On each spindle of our dough mixer two ball bearings share a 30 mm shaft, and their inner rings must stay 30 mm apart. This piece keeps them there. The rings' faces are 40 mm across, with 0.8 mm chamfers at the bore, and the housing round them narrows to 56 mm. An M8 screw at the shaft's end clamps the whole stack with up to 17 kN. The piece turns with the shaft at up to 244 rpm, in grease, behind seals. There are two spindles in a machine, so we need 4,000 a year.

Only the length matters for function: 30 mm, with both faces square to the bore, because the clamped stack takes its alignment from them.

The 38 mm outside stays 1 mm inside the edge of the ring faces, so it cannot rub on anything that stands still. The 30.2 mm bore slides over the bearing seat without scraping it. With 0.5 mm chamfers the contact faces still carry the clamping force at under 60 MPa, which mild steel takes easily.

So it is turned from mild steel tube, which leaves little to bore out, then tumbled and zinc plated. Nothing rubs on it, so it needs neither hardening nor grinding.

The model, in CadQuery:

```python
"""Spindle spacer."""

import cadquery as cq

SPINDLE_D = 30
SPINDLE_BEARING_W = 16
SEAL_W = 8
HOUSING_L = 80
BEARING_Z = (SEAL_W + 1, HOUSING_L - SEAL_W - 1 - SPINDLE_BEARING_W)
SPINDLE_SPACER_L = BEARING_Z[1] - BEARING_Z[0] - SPINDLE_BEARING_W


def ring(outer, bore, length, edge=0.5):
    return (
        cq.Workplane("XY")
        .circle(outer / 2)
        .circle(bore / 2)
        .extrude(length)
        .edges("%CIRCLE")
        .chamfer(edge)
    )


result = ring(SPINDLE_D + 8, SPINDLE_D + 0.2, SPINDLE_SPACER_L)
```
